Needed: a seal between a robot's cast base and the steel connector plate on its back, in a wet and sandy foundry.
- Datum: the centre of the plate.
- The plate is 280 × 144 mm with 8 mm corners.
- The opening behind it is 230 × 104 mm with 12 mm corners.
- Six M6 screws pass through, at 0 and ±130 mm across and ±62 mm up.
- Fitted, the plate stands 2 mm off the milled face.
- The plate is 3 mm sheet and must not bow between its screws.
- It comes off for service and goes back on.
- 1,200 a year.

A 3 mm sheet bows easily over 130 mm between screws, so the seal has to be soft: closed-cell EPDM foam, where solid rubber would push the plate out and open-cell foam would let water through. It is 3 mm thick and is squeezed by a third to fill the 2 mm gap. Nothing solid stops the plate there: screws tightened hard would crush the foam and bow the sheet. So each M6 screw gets one turn, or 1 mm, after the plate touches the foam, and thread locker holds it there. Foam that has long been squeezed stays thinner than 3 mm, and one turn would then bring the plate too close: each time the plate has been off, it goes back on with a new gasket and fresh thread locker.

Outline and window follow the plate and the opening. That leaves a band 25 mm wide at the ends and 20 mm above and below. The 6.6 mm screw holes lie within it, with at least 6.7 mm of foam between each hole and the window, so water that creeps in along a screw still meets a seal.

A steel-rule die cuts outline, window and holes in one stroke. The piece is the same both ways round, so it can't be fitted wrongly.

The part in build123d (millimetres):

```python
"""Panel gasket."""

from build123d import *

FOAM_T = 3
CLEAR = {3: 3.4, 4: 4.5, 5: 5.5, 6: 6.6, 8: 9, 10: 11, 12: 13.5, 16: 18}
PANEL_SIZE = (280, 144)
PANEL_WINDOW = (230, 104)
PANEL_HOLES = [(u * (PANEL_SIZE[0] / 2 - 10), v * (PANEL_SIZE[1] / 2 - 10)) for v in (1, -1) for u in (-1, 0, 1)]


def holes(points, d):
    with Locations(*points):
        Circle(d / 2, mode=Mode.SUBTRACT)


rim = RectangleRounded(*PANEL_SIZE, 8)
window = RectangleRounded(*PANEL_WINDOW, 12)
screw_holes = PANEL_HOLES
d = CLEAR[6]
thick = FOAM_T

with BuildPart() as seal:
    with BuildSketch():
        add(rim)
        add(window, mode=Mode.SUBTRACT)
        holes(screw_holes, d)
    extrude(amount=thick)

result = seal.part
```
